Design the right side plate of a 137 kg tracked mower for wet 45° banks; 1,000 a year. Its outer face stands 292 mm from the centreline; positions are (rearward, above ground) in mm. It joins a track beam, 88 wide, whose top is at height 138 and starts 65 outboard. The drive housing's 50 mm spigot sits at (114, 357), with four M8 bolts on an 86 mm circle, the first 60° above rearward. Lift pivots take M10 bolts at (-325, 300) and (-20, 300), and an 8 mm actuator pin at (-66, 311). The hood lies flush through (-440, 285), (-431, 421) and (-64, 560), crowned to 690 radius, with M6 bolts at (-100, 540), (-240, 506), (-373, 441), (-417, 396) and (-423, 306). The rear cover follows (330, 560), (410, 458) and (410, 290); the electrics behind 270 need air. Track pull reaches 2,550 N, 109 outboard.

The plate must place drive, lift and hood accurately to each other, so one laser pass cuts its outline and all its holes. I take 3 mm S355 sheet.

The track pull makes 2,550 × 0.109 = 278 N m about the wall, too much to leave to a plain sheet edge. The lower edge is therefore folded outward into a foot 86 mm wide. It laps 21 mm onto the beam for welding and gives stiffeners a ledge to stand on. The inside bend radius is 4 mm.

The spigot hole is 50.3 mm, which leaves 0.15 mm a side, so the spigot centres the drive and the 9 mm bolt holes only clamp. Pivot holes are 11 mm and the actuator hole 8.3 mm.

Twelve tapered slots round a 10 mm hole let air into the electrics space. Three large windows open the upper wall. Above the middle and rear ones a band about 40 mm high remains, which keeps the top edge continuous.

The model, in build123d:

```python
"""Right wall. x = 0 is its outer face, 292 from the mower's centreline, and -x points outboard; y runs rearward and z up from the ground."""

import math
from build123d import *

SKIN_T = 1.52
WALL_T = 3.04
SKIN_R, WALL_R = 2, 4  # inside bend radii
CLEAR = {3: 3.4, 4: 4.5, 5: 5.5, 6: 6.6, 8: 9, 10: 11}
PIN_HOLE = 8.3
BODY_X, TOP_Z = 292, 560
NOSE_FOOT, NOSE_TOP, HOOD_END = (-440, 285), (-431, 421), (-64, TOP_Z)
HOOD_R = 690
HOOD_ARC = 30
HOOD_BOLT_IN = 16
HOOD_BOLT_RUNS, NOSE_BOLT_RUNS = (38, 186, 338), (22, 112)  # along the hood from its end, up the nose from its foot
BOX_Z = 290
COVER_TOP_Y = 330
REAR_Y = 410
REAR_Z = 458
SILL_Z, LEG_Y, FOOT_YS, FOOT_X = 262, -245, (-325, 186), 378
SPARE_HOLE, VENT, SOCKET = (-366, 282), (327, 438), (318, 523)
VENT_RS, VENT_SLOTS = (14, 39), 12
FRONT_WINDOW = [(-398, 354, 4), (-134, 322, 8), (-134, 446, 4), (-165, 456, 50), (-180, 503, 5), (-290, 466, 400), (-395, 402, 14)]
MIDDLE_WINDOW = [(-92, 520, 6), (-92, 486, 8), (-20, 462, 40), (30, 462, 16), (30, 520, 6)]
REAR_WINDOW = [(80, 520, 5), (80, 490, 12), (120, 462, 30), (214, 462, 10), (218, 520, 6)]
SPROCKET = (114, 357)
BEAM_TOP = 138
MOTOR = (186, 482)
MOTOR_ANGLE = math.degrees(math.atan2(MOTOR[1] - SPROCKET[1], MOTOR[0] - SPROCKET[0]))
DRIVE_BOLT_R = 43
SPIGOT_D = 50
PIVOT_YS = (-325, -20)
PIVOT_Z = 300
ACTUATOR_PIN = (-66, 311)
THROTTLE_BOLTS = ((44, 514), (62, 514))


def polar(origin, length, angle):
    return origin[0] + length * math.cos(math.radians(angle)), origin[1] + length * math.sin(math.radians(angle))


def heading(a, b):
    return math.degrees(math.atan2(b[1] - a[1], b[0] - a[0]))


def beside(points, gap, closed=False):
    """The line that runs gap to the left of the given one."""
    out = []
    for k, point in enumerate(points):
        before = heading(points[k - 1], point) if k or closed else heading(point, points[1])
        after = heading(point, points[(k + 1) % len(points)]) if k < len(points) - 1 or closed else before
        half = ((after - before + 180) % 360 - 180) / 2
        radius = [point[2] - math.copysign(1, half) * gap] if len(point) > 2 else []
        out.append((*polar(point, gap / math.cos(math.radians(half)), before + half + 90), *radius))
    return out


def corner(before, point, after):
    """Where a corner's rounding starts, its middle and its end; a sharp corner three times."""
    if len(point) < 3:
        return point, point, point
    way = heading(before, point)
    half = ((heading(point, after) - way + 180) % 360 - 180) / 2
    back, bulge = point[2] * abs(math.tan(math.radians(half))), point[2] * (1 / math.cos(math.radians(half)) - 1)
    return polar(point, -back, way), polar(point, math.copysign(bulge, half), way + half + 90), polar(point, back, way + 2 * half)


def outline(points, plane=Plane.XY):
    """A face through corners (u, v) or (u, v, radius)."""
    corners = [corner(points[k - 1], p, points[(k + 1) % len(points)]) for k, p in enumerate(points)]
    with BuildSketch(plane) as face:
        with BuildLine():
            for k, (start, middle, end) in enumerate(corners):
                Line(corners[k - 1][2], start)
                if start != end:
                    ThreePointArc(start, middle, end)
        make_face()
    return face.sketch


def folded(points, t, plane):
    """The section of a bent sheet, which lies to the left of the points."""
    return outline(points + beside(points, t)[::-1], plane)


def wrap(wheels):
    """For wheels (centre, radius) in anticlockwise order: the outward angle of each straight run round them."""
    return [heading(a, b) - math.degrees(math.acos((r - s) / math.dist(a, b))) for (a, r), (b, s) in zip(wheels, wheels[1:] + wheels[:1])]


def hull(wheels, plane=Plane.XY):
    """The face that a taut band round the wheels encloses."""
    angles = wrap(wheels)
    with BuildSketch(plane) as face:
        with BuildLine():
            for k, (centre, r) in enumerate(wheels):
                on, off, (ahead, s) = angles[k - 1], angles[k], wheels[(k + 1) % len(wheels)]
                CenterArc(centre, r, on, (off - on) % 360)
                Line(polar(centre, r, off), polar(ahead, s, off))
        make_face()
    return face.sketch


HOOD_RISE = heading(NOSE_TOP, HOOD_END)
HOOD_LEG = math.dist(NOSE_TOP, HOOD_END) / 2 / math.cos(math.radians(HOOD_ARC / 2))
HOOD_APEX = polar(NOSE_TOP, HOOD_LEG, HOOD_RISE + HOOD_ARC / 2)
HOOD_FLAT = HOOD_LEG - HOOD_R * math.tan(math.radians(HOOD_ARC / 2))
HOOD_CENTRE = polar(polar(HOOD_END, -HOOD_FLAT, HOOD_RISE - HOOD_ARC / 2), HOOD_R, HOOD_RISE - HOOD_ARC / 2 - 90)
HOOD_LINE = [HOOD_END, (*HOOD_APEX, HOOD_R), (*NOSE_TOP, SKIN_R + SKIN_T), NOSE_FOOT]
NOSE_ANGLE = heading(NOSE_FOOT, NOSE_TOP)


def on_hood(run, x=0, depth=0):
    """The plane that touches the hood run from its end, sunk by depth; its y points to the end."""
    angle = HOOD_RISE - HOOD_ARC / 2 + 90 + math.degrees((run - HOOD_FLAT) / HOOD_R)
    return Plane((x, *polar(HOOD_CENTRE, HOOD_R - depth, angle)), (1, 0, 0), (0, *polar((0, 0), 1, angle)))


def on_nose(run, x=0, depth=0):
    return Plane((x, *polar(polar(NOSE_FOOT, run, NOSE_ANGLE), -depth, NOSE_ANGLE + 90)), (1, 0, 0), (0, *polar((0, 0), 1, NOSE_ANGLE + 90)))


HOOD_BOLTS = [tuple(p.origin)[1:] for p in [on_hood(run, 0, HOOD_BOLT_IN) for run in HOOD_BOLT_RUNS] + [on_nose(run, 0, HOOD_BOLT_IN) for run in NOSE_BOLT_RUNS]]
DRIVE_BOLTS = [polar(SPROCKET, DRIVE_BOLT_R, MOTOR_ANGLE + 90 * k) for k in range(4)]
PIVOTS = [(y, PIVOT_Z) for y in PIVOT_YS]
side = -1

bend_z = BEAM_TOP + WALL_T + WALL_R
front, rear = FOOT_YS
with BuildPart() as wall:
    extrude(outline([*HOOD_LINE[:3], (*polar(NOSE_FOOT, SILL_Z - NOSE_FOOT[1], NOSE_ANGLE), 16), (LEG_Y, SILL_Z, 42), (LEG_Y, bend_z + 10, 60), (front, bend_z + 10, 3), (front, bend_z),
                     (rear, bend_z), (rear, 175, 20), (310, 248, 20), (380, 248, 12), (REAR_Y, BOX_Z, 12), (REAR_Y, REAR_Z, 4), (COVER_TOP_Y, TOP_Z, 4)], Plane.YZ), -WALL_T, dir=(1, 0, 0))
    foot = [(-WALL_T, bend_z + 1), (-WALL_T, BEAM_TOP, WALL_R + WALL_T), (FOOT_X - BODY_X, BEAM_TOP)]
    extrude(folded(foot, WALL_T, Plane.XZ.offset(-front)), rear - front, dir=(0, 1, 0))
    extrude(outline([(14, front), (FOOT_X - BODY_X, front), (FOOT_X - BODY_X, front + 62)], Plane.XY.offset(BEAM_TOP)), WALL_T, dir=(0, 0, 1), mode=Mode.SUBTRACT)
    for window in (FRONT_WINDOW, MIDDLE_WINDOW, REAR_WINDOW):
        extrude(outline(window, Plane.YZ), WALL_T, both=True, mode=Mode.SUBTRACT)
    petal = hull([((VENT_RS[0] + 1.6, 0), 1.6), ((VENT_RS[1] - 4.5, 0), 4.5)])
    holes = [(HOOD_BOLTS, CLEAR[6]), (PIVOTS, CLEAR[10]), (DRIVE_BOLTS, CLEAR[8]), ([SPROCKET], SPIGOT_D + 0.3), ([ACTUATOR_PIN], PIN_HOLE), ([SPARE_HOLE], 13), ([VENT], 10)]
    if side > 0:
        holes += [(THROTTLE_BOLTS, CLEAR[6]), ([SOCKET], 20.3)]
    with BuildSketch(Plane.YZ):
        for spots, d in holes:
            with Locations(*spots):
                Circle(d / 2)
        with Locations(VENT), PolarLocations(0, VENT_SLOTS):
            add(petal)
    extrude(amount=-WALL_T, mode=Mode.SUBTRACT)
    if side < 0:
        mirror(about=Plane.YZ, mode=Mode.REPLACE)

result = wall.part
```
